Two thin plastic shells, upper and lower, meet edge to edge along an aircraft's nose, on the chord plane. We need something behind that seam to line up the rims and join them during assembly, when the upper shell comes down last.

From the nose point, the outer leading edge runs through (x, y) = (0, 0), (29, 6), (44, 14), (61, 27), (77, 43), (95, 73), (114, 125) and (134, 192), the same on both sides. The shells are 1 mm thick; within 5 mm of the seam their faces are nearly upright. Similar pieces carry on outboard from x = 132 on either side.

Air pressure reaches about 400 Pa, and the seam sees damp grass and -10 to +40 °C. 150 a year.

A band 10 mm high laps each shell by 5 mm. Half of it is bonded into the lower shell first; the upper half then stands proud and guides the other rim as it comes down.

The band is 0.9 mm thick, thin enough to add little mass, and its outer face lies 1.09 mm inside the skin: the shell's wall plus 0.09 for adhesive on a formed surface. It ends 0.3 mm short of x = 132 on each side, so that the neighbouring strips do not push it off its line.

The leading edge turns from straight across to steeply swept within 264 mm of width. A flat strip would have to be forced into that curve and would spring against the glue. Powder-printed PA12 comes out already in shape.

The model, in CadQuery:

```python
"""Nose strip."""

import math
import cadquery as cq

PLAN = [  # x, leading edge y, trailing edge y
    (0, 0, 663), (6, 0, 663), (17, 2, 663), (29, 6, 663), (39, 11, 663), (44, 14, 663),
    (50, 18, 660), (60, 26, 652), (76, 41, 639), (95, 69, 629), (114, 121, 622), (132, 196, 618),
    (160, 247, 615), (204, 286, 615), (260, 319, 620), (320, 351, 629), (358, 371, 635), (380, 383, 638),
]
EDGE = 0.9  # half the trailing edge's thickness
CHORD_STATIONS = (0, 0.001, 0.02, 0.07, 0.16, 0.28, 0.42, 0.57, 0.71, 0.83, 0.93, 1)  # shares of the chord
TOP = [  # heights over the chord plane: a row for each station of PLAN
    (0, 13.5, 26, 40.5, 59, 64.5, 60.5, 57, 53.5, 54.5, 56, 46), (0, 13.5, 26, 40.5, 59, 64.5, 60.5, 57, 53.5, 54.5, 56, 46),
    (0, 13, 25.5, 40, 58, 64, 59.5, 56.5, 54, 52.5, 55, 46), (0, 12.5, 25, 38.5, 55.5, 62.5, 58, 54.5, 52, 47, 55.5, 32.5),
    (0, 12, 24, 37, 53.5, 60.5, 56, 52, 48, 39.5, 43, 13), (0, 12, 23.5, 36, 52, 59, 55, 50.5, 45.5, 36.5, 37.5, EDGE),
    (0, 11.5, 22.5, 35, 50.5, 57.5, 53.5, 49, 42.5, 34, 27, EDGE), (0, 11, 21, 33.5, 47.5, 54, 51.5, 46.5, 38, 30, 14.5, EDGE),
    (0, 10.5, 18.5, 31, 42.5, 47.5, 48, 41.5, 32, 22.5, 8, EDGE), (0, 9.5, 15.5, 27, 34.5, 41, 43.5, 36.5, 27.5, 16.5, 7.5, EDGE),
    (0, 8.5, 13.5, 20.5, 29.5, 36.5, 37.5, 31, 23, 14, 6.5, EDGE), (0, 8, 12.5, 21, 29, 32.5, 31.5, 26, 19, 12.5, 6, EDGE),
    (0, 7.5, 11.5, 21, 25, 27, 26, 21.5, 16.5, 10.5, 5, EDGE), (0, 6, 10, 15.5, 20, 22.5, 22, 18, 12.5, 8, 3.5, EDGE),
    (0, 4.5, 8, 13, 18, 20, 19, 15, 10.5, 6.5, 3, EDGE), (0, 3.5, 6.5, 12, 16.5, 18.5, 17, 14, 10, 6, 2.5, EDGE),
    (0, 3, 6, 11.5, 15.5, 17.5, 16.5, 13.5, 9.5, 5.5, 2.5, EDGE), (0, 3, 6, 11, 15, 17, 16, 13, 9, 5.5, 2.5, EDGE),
]
BELLY = [  # depths under it; the full rear third gives the centre section its reflex
    (0, 13.5, 24, 39, 50, 52, 50.5, 48, 46, 40.5, 37, 32.5), (0, 13.5, 24, 39, 50, 52, 50.5, 48, 46, 40.5, 37, 32.5),
    (0, 13.5, 24, 39, 49.5, 52, 50, 48, 47, 40, 36.5, 31.5), (0, 13, 24, 39, 48.5, 51.5, 49, 47.5, 47.5, 37.5, 36.5, 21.5),
    (0, 13, 23.5, 38, 47, 50.5, 48, 46.5, 46, 33, 30, 8.5), (0, 13, 23.5, 37, 46.5, 49.5, 47.5, 46, 45, 30.5, 28.5, EDGE),
    (0, 12.5, 23, 36, 45, 48.5, 46.5, 45, 43.5, 29, 24, EDGE), (0, 12, 21.5, 34, 42.5, 46, 45, 43, 40, 27, 18, EDGE),
    (0, 10.5, 18.5, 30.5, 37, 40, 40.5, 37.5, 34, 24, 14, EDGE), (0, 9, 14.5, 23.5, 28.5, 32, 33.5, 30.5, 27.5, 23.5, 13.5, EDGE),
    (0, 7, 11, 16, 22, 26, 26.5, 25, 24.5, 22, 13.5, EDGE), (0, 6, 9.5, 15, 20.5, 22, 22, 21, 21.5, 20, 12.5, EDGE),
    (0, 5, 8, 13.5, 17, 18.5, 19, 19, 19, 17, 10.5, EDGE), (0, 4.5, 7, 11, 13.5, 15.5, 16, 15.5, 16, 13.5, 8.5, EDGE),
    (0, 3.5, 6.5, 9.5, 12, 12.5, 12, 12, 13, 12.5, 7.5, EDGE), (0, 3.5, 6, 9, 11, 11.5, 11, 10.5, 10, 8.5, 4.5, EDGE),
    (0, 3, 5.5, 8.5, 10.5, 11, 10.5, 9.5, 7.5, 5.5, 2.5, EDGE), (0, 3, 5.5, 8, 10, 10.5, 10.5, 9.5, 7.5, 5.5, 2.5, EDGE),
]
SWEEP, TAIL_SWEEP = 27.5, 7  # of the outer wing's leading and trailing edge
JOINT_X = PLAN[-1][0]
WALL = 1.0
SKIN_GLUE = 0.09
STRIP_T = 0.9
STRIP_HALF = 5
STRIP_JOINT_X = 132
FRONT_SPAR_Y = 428


def fair(rows, t):
    """The cubic B-spline over rows, at t from 0 to 1."""
    spans = len(rows) - 3
    k = min(max(int(t * spans), 0), spans - 1)
    knot = lambda i: min(max(i - 3, 0), spans) / spans
    d = list(rows[k:k + 4])
    for r in (1, 2, 3):
        for j in range(3, r - 1, -1):
            a = (t - knot(k + j)) / (knot(k + j + 4 - r) - knot(k + j))
            d[j] = [p + a * (q - p) for p, q in zip(d[j - 1], d[j])]
    return d[3]


def solve(rising, value, low, high):
    """Where a rising function reaches the value."""
    for _ in range(24):
        middle = (low + high) / 2
        low, high = (middle, high) if rising(middle) < value else (low, middle)
    return (low + high) / 2


def steps(start, end, count):
    return [start + (end - start) * k / count for k in range(count + 1)]


def station(x, side):
    """The net of the section at x, above (side 1) or below (-1). Outside the joint the wing tapers straight."""
    table, out = TOP if side > 0 else BELLY, abs(x) - JOINT_X
    if out < 0:
        u = solve(lambda t: fair(PLAN, t)[0], abs(x), 0, 1)
        (_, nose, tail), heights = fair(PLAN, u), fair(table, u)
    else:
        _, root_nose, root_tail = PLAN[-1]
        nose, tail = root_nose + out * math.tan(math.radians(SWEEP)), root_tail + out * math.tan(math.radians(TAIL_SWEEP))
        heights = [z * (tail - nose) / (root_tail - root_nose) for z in table[-1]]
    return [(nose + s * (tail - nose), z) for s, z in zip(CHORD_STATIONS, heights)]


def skin_point(x, v, side, depth):
    """The point of the section at x (v: 0 at the nose, 1 at the tail) that lies depth inside the skin."""
    net = station(x, side)
    y, z = fair(net, v)
    along = [(q - p) / 1e-4 for p, q in zip((y, z), fair(net, v + 1e-4))]
    span = cq.Vector(1, *((q - p) / 0.1 for p, q in zip(fair(station(x - 0.05, side), v), fair(station(x + 0.05, side), v))))
    normal = span.cross(cq.Vector(0, *along)).normalized()
    y, z = y - depth * (normal.y - span.y * normal.x), z - depth * (normal.z - span.z * normal.x)
    return cq.Vector(x, y, side * z)


def closed(curve):
    return cq.Wire.assembleEdges([curve, cq.Edge.makeLine(curve.endPoint(), curve.startPoint())])


STATIONS = [fair(PLAN, u)[0] for u in steps(0, 1, 30)]
CENTRE = (*(-x for x in STATIONS[:0:-1]), *STATIONS)


def leading_edge(depth, last):
    """The centre section's nose from fold to fold, depth inside the skin and back to v = last."""
    vs = steps(-last, last, 11)
    return cq.Solid.makeLoft([
        closed(cq.Edge.makeSpline([skin_point(x, abs(v), math.copysign(1, v), depth) for v in vs], parameters=vs))
        for x in CENTRE
    ])


x1 = STRIP_JOINT_X - 0.3

result = (
    cq.Workplane("XZ")
    .rect(2 * x1, 2 * STRIP_HALF)  # 10 mm high from end to end
    .extrude(-FRONT_SPAR_Y)
    .intersect(cq.Workplane(obj=leading_edge(WALL + SKIN_GLUE, 0.17)))
    .cut(cq.Workplane(obj=leading_edge(WALL + SKIN_GLUE + STRIP_T, 0.2)))
)
```
